- Barrel and frame of an air cylinder, 50 mm bore, 100 mm stroke. Depths run from the front face; everything inside enters there.
- Snap ring 52 x 2 (JIS B 2804), front at 3, in a standard 55 x 2.2 groove.
- Collar: rim 51.9 from 5.2; 30° cone from 7.6 to a 49.9 spigot; O-ring at 10.2 to 12.2, sealing on 50. Front air enters between 12.5 and 16.9.
- Piston: back stops at 134.5, relieved to 44 across over its last 2 mm, where rear air enters. A slot 4 wide and 1 deep runs right across its back face. Air must reach its back at rest.
- Four M8 screws at each end, 50 x 50 square, 12 deep.
- Two R 1/4 fittings on one side, up to 9.3 deep.
- 4 mm round switches on all sides.
- 15 bar proof; 2.9 kN on the snap ring; stop blows of 10 kN.
- Room: 75 x 80 x 155 mm.
- 20,000 a year.

One profile can be barrel, frame and switch rail, so I extrude 6063-T6 solid and bore it blind. That spares a rear cover and its seal, at the cost of many chips.

- **Section:** a 58 square core leaves 4 mm of wall. M8 holes on the 50 square would reach its faces, so lobes stand 3 proud, with 7 mm radii centred on the screws. A rib 10 high gives the ports their depth.
- **Barrel:** behind the switch grooves 3.4 mm is left; 1.5 MPa x 25 / 3.4 gives 11 MPa.
- **Rear wall:** 6 thick, with a 40 mm recess 0.7 deep that takes air from the piston's slot and moves the piston's blow outward. An R2 fillet carries it into the barrel.
- **Ports:** pockets 10.7 deep clear the fittings. Their 3 mm air holes sit 3.7 rearward, at 14.2 and 133.7, clear of the O-ring.
- **Weak spot:** behind the ring groove the wall falls to 0.8 mm, at the front port.

CAD program (build123d, mm):

```python
"""Body. Barrel, frame and switch rail in one; origin in the middle of the front face."""

from math import radians, tan
from build123d import *

BORE = 50
LEAD_IN = 30  # every ramp that a seal passes, degrees to the axis
MOUTH_CHAMFER = 0.5  # lead-ins of bores and spigots
BODY_W = 64
BODY_L = 140.5
CORE_W = 58
LOBE_R = 7
LOBE_GAP = 39  # between the feet of two lobes; their flanks rise at 45 degrees
RIB_W = 19
RIB_TOP = 39  # above the axis
RIB_LEAN = 5
SWITCH_D = 4.4  # grooves for 4 mm round-body switches (D-M9, D-A9)
SWITCH_MOUTH = 3.2
SWITCH_PITCH = 29.5
SWITCH_SUNK = 2.2
DIE_R = 0.4
SEAT_D = 52
SEAT_DEPTH = 7.5
RING_AT = 3
RING_GROOVE_D, RING_GROOVE_W = 55, 2.2  # groove for a JIS B 2804 ring of size 52
RING_GROOVE_R = 0.2  # in its corners, a tenth of the ring's thickness
REAR_WALL = 6  # closed, in one piece with the barrel
FLOOR_R = 2  # carries the piston's blow from the rear wall into the barrel
RECESS_D, RECESS_DEPTH = 40, 0.7  # lets air behind the piston at rest, and keeps its blow close to the barrel
BORE_DEPTH = BODY_L - REAR_WALL
CONE_L = (SEAT_D - BORE) / 2 / tan(radians(LEAD_IN))
MOUNT_PITCH = 50
MOUNT_D = 8
MOUNT_DEPTH = 14
MOUNT_DRILL, MOUNT_DRILL_DEPTH = 6.8, 18
MOUNT_SINK = 9
DRILL_POINT = 140
PORT_FROM_END = 10.5
PORT_D = 13.157
PORT_CORE = 11.445
PORT_TAPER = 1 / 16
PORT_DEPTH, POCKET_DEPTH = 9.4, 10.7  # full thread as JIS B 0203 asks, and the flat floor
PORT_SINK = 14
PASSAGE_D, PASSAGE_DEPTH = 3, 17.5
PASSAGE_OFFSET = 3.7  # rearward of each port, clear of the seals and the wear ring
PORTS = (PORT_FROM_END, BODY_L - PORT_FROM_END)
PASSAGES = tuple(port + PASSAGE_OFFSET for port in PORTS)
DOWN = (Align.CENTER, Align.CENTER, Align.MAX)


def corners(sketch, *points):
    """The vertices of a half section at these (radius, height) points."""
    return [sketch.vertices().sort_by_distance((r, z, 0))[0] for r, z in points]


def rims(part, d, *heights):
    """The round edges of diameter d at these heights."""
    circles = part.edges().filter_by(GeomType.CIRCLE)
    return [e for e in circles if abs(2 * e.radius - d) < 1e-4 and any(abs(e.arc_center.Z - z) < 1e-4 for z in heights)]


def drill_point(d):
    """The height of a drill's cone."""
    return d / 2 / tan(radians(DRILL_POINT / 2))


def body_section():
    """The extrusion: a square core, four lobes, the port rib and eight switch grooves."""
    core, side, foot = CORE_W / 2, BODY_W / 2, LOBE_GAP / 2
    crest = foot + side - core
    rib_foot = RIB_W / 2 + (RIB_TOP - core) * tan(radians(RIB_LEAN))
    with BuildSketch() as groove:
        Circle(SWITCH_D / 2)
        Rectangle(SWITCH_D, SWITCH_MOUTH, align=(Align.MIN, Align.CENTER))
    with BuildSketch() as section:
        Rectangle(CORE_W, CORE_W)
        with PolarLocations(0, 4):
            Polygon((core, foot), (side, crest), (side, side), (crest, side), (foot, core), align=None)
        fillet(section.vertices().sort_by_distance((0, 0, 0))[-4:], LOBE_R)
        Polygon((rib_foot, core), (RIB_W / 2, RIB_TOP), (-RIB_W / 2, RIB_TOP), (-rib_foot, core), align=None)
        with PolarLocations(core - SWITCH_SUNK, 4), GridLocations(0, SWITCH_PITCH, 1, 2):
            add(groove.sketch, mode=Mode.SUBTRACT)
        tangents = [v for v in section.vertices() if min(abs(v.X), abs(v.Y)) > side - LOBE_R - 1e-4]
        fillet([v for v in section.vertices() if v not in tangents], DIE_R)
    return section.sketch


section = body_section()
with BuildPart() as body:
    extrude(section, amount=BODY_L, dir=(0, 0, -1))

    # blind bore, with the collar's seat and its cone
    with BuildSketch(Plane.XZ) as bore:
        Polygon((0, 0), (0, -BORE_DEPTH - RECESS_DEPTH), (RECESS_D / 2, -BORE_DEPTH - RECESS_DEPTH),
                (RECESS_D / 2, -BORE_DEPTH), (BORE / 2, -BORE_DEPTH), (BORE / 2, -SEAT_DEPTH - CONE_L),
                (SEAT_D / 2, -SEAT_DEPTH), (SEAT_D / 2, -MOUTH_CHAMFER), (SEAT_D / 2 + MOUTH_CHAMFER, 0), align=None)
        fillet(corners(bore, (BORE / 2, -BORE_DEPTH)), FLOOR_R)
    revolve(axis=Axis.Z, mode=Mode.SUBTRACT)
    with Locations((0, 0, -RING_AT)):
        Cylinder(RING_GROOVE_D / 2, RING_GROOVE_W, align=DOWN, mode=Mode.SUBTRACT)
    fillet(rims(body, RING_GROOVE_D, -RING_AT, -RING_AT - RING_GROOVE_W), RING_GROOVE_R)

    # mounting holes in both ends
    with Locations(Plane.XY, Plane.YX.offset(BODY_L)), GridLocations(MOUNT_PITCH, MOUNT_PITCH, 2, 2):
        CounterSinkHole(MOUNT_D / 2, MOUNT_SINK / 2, MOUNT_DEPTH, 90)
        Cylinder(MOUNT_DRILL / 2, MOUNT_DRILL_DEPTH, align=DOWN, mode=Mode.SUBTRACT)
        with Locations((0, 0, -MOUNT_DRILL_DEPTH)):
            Cone(0, MOUNT_DRILL / 2, drill_point(MOUNT_DRILL), align=DOWN, mode=Mode.SUBTRACT)

    # ports in the rib, each with its passage into the bore
    rib_top = Plane.ZX.offset(RIB_TOP)
    with Locations(rib_top), Locations(*[(-depth, 0) for depth in PORTS]):
        for d, deep in ((PORT_D, PORT_DEPTH), (PORT_CORE, POCKET_DEPTH)):
            Cone((d - deep * PORT_TAPER) / 2, d / 2, deep, align=DOWN, mode=Mode.SUBTRACT)
        Cone(0, PORT_SINK / 2, PORT_SINK / 2, align=DOWN, mode=Mode.SUBTRACT)
    with Locations(rib_top), Locations(*[(-depth, 0) for depth in PASSAGES]):
        Cylinder(PASSAGE_D / 2, PASSAGE_DEPTH, align=DOWN, mode=Mode.SUBTRACT)

result = body.part
```
